Design the rear cover of a servo motor, 50,000 a year, which keeps dust and splashes off an encoder. Distances count from the flat back face of a 60 mm square bracket on which it seats: a ring there, 43.6 mm outside and 2.6 mm high, centres it, M2.5 screws with 5 mm washers enter at (±19, ±19), and a rubber gasket 1.5 mm thick and 2 mm wide lies inside of the screws. It goes over a 39 mm circuit board and its wires, which reach 31 mm back, may itself reach 45 mm, and carries on top, 30 mm above the axis, a cable cap 21.6 mm wide from 15.5 to 34 mm, with M2.5 screws, whose thread lock coat also seals, at x = ±7.8 and a 5.9 mm rubber collar between them, all centred 27.5 mm back. The bracket's four corners are cut out from 20 mm off the axis both ways, as channels for the heads of the motor's M5 mounting screws, and the cover must leave these free.

The job is a stiff, tight cup with a flat place for a cable. A die casting in A380 gives it in one shot, and only drilling, tapping and paint follow.

A 4 mm flange follows the bracket's square. The cup behind it tapers from 53.6 to 51.4 mm and ends 34.5 mm from the bracket. Four flutes of 3.1 mm radius let the screw heads down to the flange. The ribs that the flutes leave inside run at 22 mm radius, 0.2 mm off the bracket's ring, and so centre the cover.

The flange seats metal on metal. A rebate 1.2 mm deep squeezes the gasket by 20%, whatever the screws' torque.

A ridge along the top gives the wires room and carries the cable pad. The wall under the pad is about 5.6 mm thick, which gives the cap's screws enough thread. Their holes go through into the cup, and the coat on the screws seals them. Pad and 6.5 mm cable hole point sideways to the die's opening, so one slide forms both.

CAD program (build123d, mm):

```python
"""Encoder cover. Its seat on the bracket is z = 0, Z points to the motor's rear, and Y points up to the cable cap.
Names that end in _AT count from the motor's front flange face instead."""

from build123d import *

SIDE = 60
CHANNEL = 20  # from the axis to the walls of the corner channels, which take the heads of the M5 mounting screws
CHANNEL_R = 4
EDGE = 1.5
FRAME_AT, FRAME_LENGTH = 11.5, 79
REAR_AT, REAR_THICK = FRAME_AT + FRAME_LENGTH, 5
BACK_AT = REAR_AT + REAR_THICK
DRAFT = 1
BLEND = 0.6  # in the casting's inside corners
M25 = 2.5
M25_HOLE = 2.8
GASKET_WIDE = 2
GASKET_REBATE = 1.2
COVER_AT, COVER_LONG, COVER_FLANGE = BACK_AT, 34.5, 4
COVER_D, COVER_END_D = 53.6, 51.4
COVER_WALL, COVER_END_WALL, RIDGE_WALL = 3.5, 3, 2.5
COVER_SCREWS = [(sx * 19, sy * 19) for sx in (1, -1) for sy in (1, -1)]
FLUTE_R, RIB_R = 3.1, 22
RIDGE_WIDE, RIDGE_TOP, RIDGE_R = 24.4, 27.3, 0.8
PAD_WIDE, PAD_FROM, PAD_NOSE_R = 23.3, 12, 9
CABLE_HOLE = 6.5
SIGNAL_AT = COVER_AT + COVER_LONG - 7
SIGNAL_SCREW_X = 7.8


def discs(places, d, z):
    with BuildSketch(Plane.XY.offset(z)) as sketch:
        with Locations(*places):
            Circle(d / 2)
    return sketch.sketch


def body_section(z=0, rounded=False):
    """The square body with its four corner channels."""
    with BuildSketch(Plane.XY.offset(z)) as sketch:
        Rectangle(SIDE, 2 * CHANNEL)
        Rectangle(2 * CHANNEL, SIDE)
        roots = sketch.vertices().sort_by_distance((0, 0, 0))[:4]
        fillet(roots, CHANNEL_R)
        (fillet if rounded else chamfer)(sketch.vertices().sort_by_distance((0, 0, 0))[-8:], EDGE)
    return sketch.sketch


def fluted(z, d, flute_r, ridge_wide, ridge_top, blend):
    """A section of the encoder cover: round, with a flute for each screw and a ridge on top."""
    with BuildSketch(Plane.XY.offset(z)) as sketch:
        with Locations(Rot(Z=90)):
            Circle(d / 2)
        Rectangle(ridge_wide, ridge_top, align=(Align.CENTER, Align.MIN))
        with Locations(*COVER_SCREWS):
            Circle(flute_r, mode=Mode.SUBTRACT)
        fillet([v for v in sketch.vertices() if any(abs((Vector(v) - Vector(place)).length - flute_r) < 0.01 for place in COVER_SCREWS) and abs(Vector(v).length - d / 2) < 0.01], blend)
    return sketch.sketch


def cover_outside(z, d, lean):
    """A section of the cover's outside, where the ridge has round edges and blends into the cup."""
    with BuildSketch() as sketch:
        add(Pos(Z=-z) * fluted(z, d, FLUTE_R + lean, RIDGE_WIDE - 2 * lean, RIDGE_TOP, 1.6))
        flanks = sketch.edges().filter_by(Axis.Y).vertices().group_by(Axis.Y)
        fillet(flanks[0], 1.2)
        fillet(sketch.vertices().group_by(Axis.Y)[-1], RIDGE_R)
    return Pos(Z=z) * sketch.sketch


def cover_inside(z=0, d=COVER_D + 0.2, lean=0, blend=1):
    """A section of the cover's inside, by default at its mouth. The ribs behind the flutes centre it on the rear bracket's register."""
    rib = Vector(COVER_SCREWS[0]).length - RIB_R
    return fluted(z, d - 2 * COVER_WALL, rib + lean, RIDGE_WIDE - 2 * (RIDGE_WALL + lean), RIDGE_TOP - RIDGE_WALL + 0.2 - lean, blend)


def round_mouth(gap):
    """The outline that runs gap outside the cover's mouth."""
    with BuildSketch() as sketch:
        add(cover_inside(0, COVER_D + 0.2 + 2 * gap, -gap, 1 + gap))
        fillet(sketch.vertices().group_by(Axis.Y)[-1], gap)
    return sketch.sketch


def cover_room():
    """The inside of the encoder cover, with the rebate for the gasket."""
    with BuildPart() as part:
        loft([cover_inside(), cover_inside(COVER_LONG - COVER_END_WALL, COVER_END_D, 0.7)], ruled=True)
        fillet(part.edges().group_by(Axis.Z)[-1], BLEND)
        extrude(round_mouth(GASKET_WIDE + 0.3), GASKET_REBATE, taper=3)
    return part.part


def cover_casting():
    """The encoder cover as it leaves the die; a slide forms the pad and the cable hole."""
    with BuildPart() as part:
        loft([cover_outside(COVER_FLANGE, COVER_D, 0), cover_outside(COVER_LONG, COVER_END_D, 0.5)], ruled=True)
        fillet([edge for edge in part.edges().group_by(Axis.Z)[-1] if edge.geom_type != GeomType.LINE and edge.center().Y < RIDGE_TOP - 3.2], 1.2)
        foot = part.edges().group_by(Axis.Z)[0]
        extrude(body_section(rounded=True), COVER_FLANGE, taper=DRAFT)
        fillet([part.edges().sort_by_distance(edge @ 0.5)[0] for edge in foot], 0.5)
        with BuildSketch(Plane.XZ.offset(RIDGE_R - RIDGE_TOP)) as pad:
            with Locations((0, (PAD_FROM + COVER_LONG) / 2)):
                Rectangle(PAD_WIDE, COVER_LONG - PAD_FROM)
            fillet(pad.vertices().group_by(Axis.Y)[0], PAD_NOSE_R)
            fillet(pad.vertices().group_by(Axis.Y)[-1], 1.2)
        extrude(amount=RIDGE_TOP - RIDGE_R - SIDE / 2, taper=3)
        fillet(part.faces().sort_by(Axis.Y)[-1].edges(), 0.4)
        add(cover_room(), mode=Mode.SUBTRACT)
        with BuildSketch(Plane.XZ.offset(-SIDE / 2)):
            with Locations((0, SIGNAL_AT - COVER_AT)):
                Circle(CABLE_HOLE / 2)
        extrude(amount=7, taper=3, mode=Mode.SUBTRACT)
        chamfer(part.faces().sort_by(Axis.Y)[-1].inner_wires().edges(), 0.3)
    return part.part


with BuildPart() as part:
    add(cover_casting())
    extrude(discs(COVER_SCREWS, M25_HOLE, 0), COVER_FLANGE, mode=Mode.SUBTRACT)
    with BuildSketch(Plane.XZ.offset(-SIDE / 2)):
        with Locations((SIGNAL_SCREW_X, SIGNAL_AT - COVER_AT), (-SIGNAL_SCREW_X, SIGNAL_AT - COVER_AT)):
            Circle(M25 / 2)
    extrude(amount=6, mode=Mode.SUBTRACT)

result = part.part
```
